This rear leg of an indoor armchair, the left one seen from the front, carries a seat corner and one side of the back. Heights are from the floor; offsets are from the axis of the leg's lower part.

- Seat frame: 450 to 482 mm, with a hole 29.2 mm square, centred 3 mm inward and 2 forward. The frame closes round the leg sideways and must rest on it.
- Crest rail: seat at 1,090, centred 19 inward and 56 back; mortise 12.2 front to back, 22.2 across, 22.5 deep.
- Tenons entering the front: stretcher, 10 × 26 × 31 long, at 98, 5 outward; apron, 10 × 39 × 31, at 414.5, on the axis.
- Entering the inner face, on the axis: stretcher, 10 × 26 × 18.5, at 98; apron tongue, 6 × 55 × 8, at 422.5.
- Arm: round tenon, 15.9 × 24, entering the front at 675, 8 inward.
- Load: 225 N backward at 1,100.
- 200 a year.

The push at the crest bends the leg most where it leaves the seat frame: 225 N × 618 mm = 139 N·m. A joint there would work loose, so I make leg and post one piece of walnut.

The frame's hole sets a neck 29 mm square, which sees 34 MPa, about a third of the wood's strength. Below it the leg is 38 × 36 mm and gives the frame a shoulder. Above, the post is 32 mm square and keeps the frame down. It tapers to 26 mm across at the crest, leans inward 1.5 degrees, and sweeps back at a radius of 380 mm to reach the crest's seat.

It is routed from four sides of a plank. The side mortises are 31.5 mm deep and leave 4.5 mm at the back of the leg. The cross mortise at 98 mm meets the side one, so its tenon ends there. Mortise corners are chiselled square. Shallow reeds, 1.2 mm deep, run up the leg's outer face and the post's front and outer faces.

CAD program (CadQuery, mm):

```python
"""Left rear leg."""

from math import atan2, cos, degrees, radians, sin, tan
import cadquery as cq

PLAY = 0.1  # glue line on each side of a tenon
SPARE = 0.5  # room for glue at the bottom of a mortise
LEAD = 1.5  # radius at a tenon's tip, which leads it in
TENON = 10  # thickness of the main tenons
TONGUE, TONGUE_L = 6, 8  # thickness and length of the rear apron's tongue
RIGHT = (1, 0, 0)
BACK = (0, 1, 0)
UP = (0, 0, 1)
EASE = 2  # radius of eased edges
REED_R, REED_DEEP, REED_FOOT = 2.4, 1.2, 16  # grooves along legs and posts, and their start above the floor
LEG_REED, POST_REED = 7.5, 6  # from the edge to the groove's middle
REED_FADE = 4  # the grooves on a post's front bend this much later than the post, and so fade out
SEAT_Z = 482
RAIL_T = 32
FRAME_Z = SEAT_Z - RAIL_T
LEG_W, LEG_D, LEG_X, LEG_Y = 38, 36, 220, 184
LEG_IN_X, LEG_IN_Y = LEG_X - LEG_W / 2, LEG_Y - LEG_D / 2
POST_W, POST_TIP, POST_R, POST_LEAN = 32, 26, 3, 1.5  # square at the seat, narrower at the crest
POST_X, POST_Y, POST_FOOT, POST_TOP = LEG_IN_X + POST_W / 2, LEG_IN_Y + POST_W / 2, SEAT_Z + PLAY, 1090
POST_SWEEP, POST_TURN = 380, 32  # straight above the seat, then swept back at this radius
POST_H = POST_TOP - POST_FOOT
POST_RISE = POST_H - POST_SWEEP * sin(radians(POST_TURN))
POST_TOP_X = POST_X - POST_H * tan(radians(POST_LEAN))
POST_TOP_Y = POST_Y + POST_SWEEP * (1 - cos(radians(POST_TURN)))
POST_TENON = 12, 22, 22  # thick, wide along the crest's grain, and long
NECK = 29
STRETCHER_H = 26
STRETCHER_Z = 98
SIDE_TENON_L, SIDE_TENON_OUT = 31, 5  # the side tenons run nearly through the legs; a stretcher's lies outward of the middle
CROSS_TENON_L = LEG_W / 2 + SIDE_TENON_OUT - TENON / 2 - SPARE  # the cross tenons run up to them
SEAT_APRON = 19, 55, 57
HAUNCH = 16
ARM_ROOT_X, ARM_Z, ARM_ROOT_D = 212, 675, 16
ARM_TENON_L = 24


def tenon(at, way, across, thick, wide, long):
    """A tenon that points one way from the middle of its root; its thickness lies across."""
    edge = cq.Sketch().push([(long / 2, 0)]).rect(long, thick).reset().vertices(">X").fillet(LEAD)
    plane = cq.Plane(at, way, cq.Vector(way).cross(cq.Vector(across)))
    return cq.Workplane(plane).placeSketch(edge).extrude(wide / 2, both=True)


def mortise(at, way, across, thick, wide, long):
    """The room for such a tenon, with square corners."""
    return cq.Workplane(cq.Plane(at, across, way)).rect(thick + 2 * PLAY, wide + 2 * PLAY).extrude(long + SPARE)


def groove_up(x, y, start):
    """A groove straight up, from a round end at that height."""
    return (
        cq.Workplane("XZ", origin=(x, y, start))
        .moveTo(0, -REED_R)
        .threePointArc((REED_R * sin(radians(45)), -REED_R * cos(radians(45))), (REED_R, 0))
        .lineTo(REED_R, SEAT_Z)
        .lineTo(0, SEAT_Z)
        .close()
        .revolve(360, (0, 0, 0), (0, 1, 0))
    )


def side_mortises(way):
    """For the side stretcher and side apron; way is the direction in which the side runs from the leg"""
    y, into, deep = way * LEG_D / 2, (0, -way, 0), SEAT_APRON[1]
    return [((SIDE_TENON_OUT, y, STRETCHER_Z), into, RIGHT, TENON, STRETCHER_H, SIDE_TENON_L),
            ((0, y, FRAME_Z - (deep + HAUNCH) / 2), into, RIGHT, TENON, deep - HAUNCH, SIDE_TENON_L)]


def rear_mortises():
    """For the rear stretcher and rear apron"""
    return [((-LEG_W / 2, 0, STRETCHER_Z), RIGHT, BACK, TENON, STRETCHER_H, CROSS_TENON_L),
            ((-LEG_W / 2, 0, FRAME_Z - SEAT_APRON[1] / 2), RIGHT, BACK, TONGUE, SEAT_APRON[1], TONGUE_L)]


def swept(y, angle, late=0):
    """The point in the YZ plane where a line up the post, y behind its middle, has turned back by this angle."""
    turn = radians(angle)
    return y + POST_SWEEP * (1 - cos(turn)), POST_RISE + late + POST_SWEEP * sin(turn)


def post_groove(side, out, y, late=0):
    """A groove up the right post, from just under its foot: out from its outer (1) or inner (-1) side, and y behind its middle."""
    lean = degrees(atan2(POST_X - POST_TOP_X + side * (POST_W - POST_TIP) / 2, POST_H))
    turn = POST_TURN + 1
    line = (
        cq.Workplane("YZ")
        .moveTo(0, -SPARE)
        .lineTo(0, POST_RISE + late)
        .threePointArc(swept(0, turn / 2, late), swept(0, turn, late))
        .wire()
    )
    return (
        cq.Workplane("XY", origin=(0, 0, -SPARE))
        .circle(REED_R)
        .sweep(line)
        .rotate((0, 0, 0), (0, 1, 0), -lean)
        .translate((side * (POST_W / 2 + out), y, 0))
    )


def rear_post():
    """The right post, from the middle of its foot."""
    half, top, out = POST_W / 2, POST_TOP_X - POST_X, REED_R - REED_DEEP
    front = (
        cq.Workplane("XZ", origin=(0, POST_SWEEP, 0))
        .polyline([(-half, 0), (half, 0), (top + POST_TIP / 2, POST_H), (top - POST_TIP / 2, POST_H)])
        .close()
        .extrude(2 * POST_SWEEP)
    )
    post = (
        cq.Workplane("YZ", origin=(-2 * POST_W, 0, 0))
        .moveTo(-half, 0)
        .lineTo(half, 0)
        .lineTo(half, POST_RISE)
        .threePointArc(swept(half, POST_TURN / 2), swept(half, POST_TURN))
        .lineTo(*swept(-half, POST_TURN))
        .threePointArc(swept(-half, POST_TURN / 2), (-half, POST_RISE))
        .close()
        .extrude(4 * POST_W)
        .intersect(front)
    )
    post = post.edges().filter(lambda e: e.BoundingBox().zlen > 1).fillet(POST_R)
    for k in (-1, 1):
        post = post.cut(post_groove(k, -POST_REED, -half - out, REED_FADE))
        post = post.cut(post_groove(1, out, k * (half - POST_REED)))
    return post


def make_right_rear_leg():
    x, y = POST_X - LEG_X, POST_Y - LEG_Y
    leg = cq.Workplane("XY").box(LEG_W, LEG_D, FRAME_Z, centered=(True, True, False)).edges("|Z").fillet(EASE)
    for k in (-1, 1):
        leg = leg.cut(groove_up(LEG_W / 2 + REED_R - REED_DEEP, k * (LEG_D / 2 - LEG_REED), REED_FOOT))
    neck = cq.Workplane("XY", origin=(x, y, FRAME_Z)).rect(NECK, NECK).extrude(POST_FOOT - FRAME_Z)
    leg = leg.union(neck).union(rear_post().translate((x, y, POST_FOOT)))
    leg = leg.union(tenon((POST_TOP_X - LEG_X, POST_TOP_Y - LEG_Y, POST_TOP), UP, BACK, *POST_TENON))
    for room in side_mortises(-1) + rear_mortises():
        leg = leg.cut(mortise(*room))
    arm_hole = (
        cq.Workplane("XZ", origin=(ARM_ROOT_X - LEG_X, -LEG_D / 2, ARM_Z))
        .circle(ARM_ROOT_D / 2)
        .extrude(-(ARM_TENON_L + SPARE))
    )
    return leg.cut(arm_hole)


result = make_right_rear_leg().mirror("YZ")
```
